Please design the tail-side half of a two-part air piston. It completes the piston and fastens it to the rod, tightened to 2.5 N m from its free end. No tool may mark the outside, because a cushion seal runs there.

Positions count from the face behind the end pad, plus toward the free end, which may reach +21. The rod's pin is 6 mm, with M6 from -2.65 to its end at +7.35. The front half's hub, 11.77 mm across, presses at -4.65. Between the halves sit a 17 x 12 x 4 ring magnet, in a 4.2 mm gap that starts at -6.65, and around it a guide band of 17.6 mm inside diameter, on a 6.2 mm seat that starts at -5.65.

This half also carries a 20 x 14 x 2.8 cup seal and a 19 x 8.2 x 2 elastic pad. It runs in a 20 mm bore and must fill a 9 mm cushion seal, in a 9.6 mm recess, for the last 15 mm. Air at 15 bar must not pass through it. Stop blows reach 1500 N. Volume is 20,000 a year.

Making this half the nut saves a separate one, which couldn't enter the 9.6 mm recess. It is turned from 6061-T6 and tapped M6 from the inner side. About 8.8 mm of full thread engages, nearly one and a half diameters in aluminium.

The tightening tool goes in the end of the 9 mm boss: a broached 4 mm hexagon, 3 mm deep, with a drilled pilot for the chips. About 4 mm of solid metal stays between pilot and tapped hole, so air has no way through.

An 11.8 mm socket, 2 mm deep, centres the front half's hub and takes the clamp load on its floor. The first 2.5 mm beyond is opened to 6.4 mm, so the thread starts clear of the plain pin.

Outside are a snap groove for the pad, a 3.15 mm wide groove for the cup seal, and lands of 19.2 and 19.4 mm that stay off the bore. The boss's tip tapers over 1.4 mm to enter the cushion seal.

The model, in build123d:

```python
"""Rear piston half."""

from math import radians, tan
from build123d import *

BORE = 20
STROKE = 125
STROKE_OVER = 0.5  # the piston runs this much further, so that every cylinder lies within ISO 6432's +1.5 / 0
BARREL_L = STROKE + 36
EDGE = 0.3
OVERLAP = 1  # a step in a turned outline lies this far inside the groove that removes it
SPIGOT_L = 7
DRILL_POINT = 140
PIN_D = 6
PIN_PITCH = 1
PAD_BORE = 8.2
PAD_T = 2
PAD_GROOVE_W = 2.15
BOSS_D, BOSS_L, BOSS_LEAD = 9, 21, (0.5, 1.4)
FLANGE_D, FLANGE_L = 19.2, 1.5
CUP_GROOVE_D, CUP_GROOVE_W = 14, 3.15
PISTON_D = 19.4
BAND_SEAT_D = 17.6
BAND_SEAT_L = 1
MAGNET_T = 4
MAGNET_PLAY = 0.2
HUB_D, SOCKET_L = 11.8, 2
PIN_CLEAR_D, PIN_CLEAR_L, PIN_TAP_L, PIN_CORE_L = 6.4, 2.5, 13.6, 15.5  # in the rear half, from its socket's floor
KEY_AF, KEY_L, KEY_PILOT_D, KEY_PILOT_L = 4, 3, 4.1, 4.5  # for a 4 mm hexagon key, tightened to 2.5 N m
TRAVEL = STROKE + STROKE_OVER
PISTON_L = BARREL_L - 2 * SPIGOT_L - TRAVEL - 2 * PAD_T
HALF_L = (PISTON_L - MAGNET_T - MAGNET_PLAY) / 2
POINT_SLOPE = tan(radians(90 - DRILL_POINT / 2))


def section(points, way=1):
    """Half a section through the Z axis, from (radius, z) corners."""
    with BuildSketch(Plane.XZ) as half:
        with BuildLine():
            Polyline(*[(r, way * z) for r, z in points], close=True)
        make_face()
    return half.sketch


def ring_section(d1, d2, z1, z2, way=1):
    """The section of a groove or a bore."""
    return section([(d1 / 2, z1), (d2 / 2, z1), (d2 / 2, z2), (d1 / 2, z2)], way)


def drilled(d, depth, spot=0):
    """The section of a drilled hole that goes down from z = 0 and ends in the drill's point."""
    mouth = [(d / 2 + spot, 0), (d / 2, -spot)] if spot else [(d / 2, 0)]
    return section([(0, 0), *mouth, (d / 2, -depth), (0, -depth - d / 2 * POINT_SLOPE)])


def drill_in(plane, half):
    """Takes a hole of that section out of the piece in hand, along the plane's normal."""
    revolve(plane.location * half, Axis(plane.origin, plane.z_dir), mode=Mode.SUBTRACT)


def half_outline():
    """A piston half before grooving, from the boss's tip to the magnet's face; z = 0 is under the pad."""
    (across, along), land = BOSS_LEAD, BAND_SEAT_L - HALF_L
    return [(BOSS_D / 2 - across, BOSS_L), (BOSS_D / 2, BOSS_L - along), (BOSS_D / 2, 0), (FLANGE_D / 2 - EDGE, 0), (FLANGE_D / 2, -EDGE),
            (FLANGE_D / 2, -FLANGE_L - OVERLAP), (PISTON_D / 2, -FLANGE_L - OVERLAP), (PISTON_D / 2, land), (BAND_SEAT_D / 2, land), (BAND_SEAT_D / 2, -HALF_L)]


def socket_outline():
    return [(HUB_D / 2 + EDGE, -HALF_L), (HUB_D / 2, EDGE - HALF_L), (HUB_D / 2, SOCKET_L - HALF_L)]


def piston_half():
    with BuildPart() as half:
        revolve(section([(0, BOSS_L), *half_outline(), (0, -HALF_L)]), Axis.Z)
        revolve(ring_section(PAD_BORE, BORE, 0, PAD_GROOVE_W), Axis.Z, mode=Mode.SUBTRACT)
        revolve(ring_section(CUP_GROOVE_D, BORE, -FLANGE_L - CUP_GROOVE_W, -FLANGE_L), Axis.Z, mode=Mode.SUBTRACT)
    return half.part


floor = SOCKET_L - HALF_L
core = PIN_D - PIN_PITCH
with BuildPart() as half:
    add(piston_half())
    # socket for the front half's hub, and the thread for the rod
    revolve(section([(0, -HALF_L), *socket_outline(), (0, floor)]), Axis.Z, mode=Mode.SUBTRACT)
    under = Plane((0, 0, floor), z_dir=(0, 0, -1))
    with Locations(under):
        CounterBoreHole(PIN_D / 2, PIN_CLEAR_D / 2, PIN_CLEAR_L, PIN_TAP_L)
    drill_in(under, drilled(core, PIN_CORE_L))
    # hexagon socket
    tip = Plane.XY.offset(BOSS_L)
    drill_in(tip, drilled(KEY_PILOT_D, KEY_PILOT_L))
    with BuildSketch(tip):
        RegularPolygon(KEY_AF / 2, 6, major_radius=False)
    extrude(amount=-KEY_L, mode=Mode.SUBTRACT)

result = half.part
```
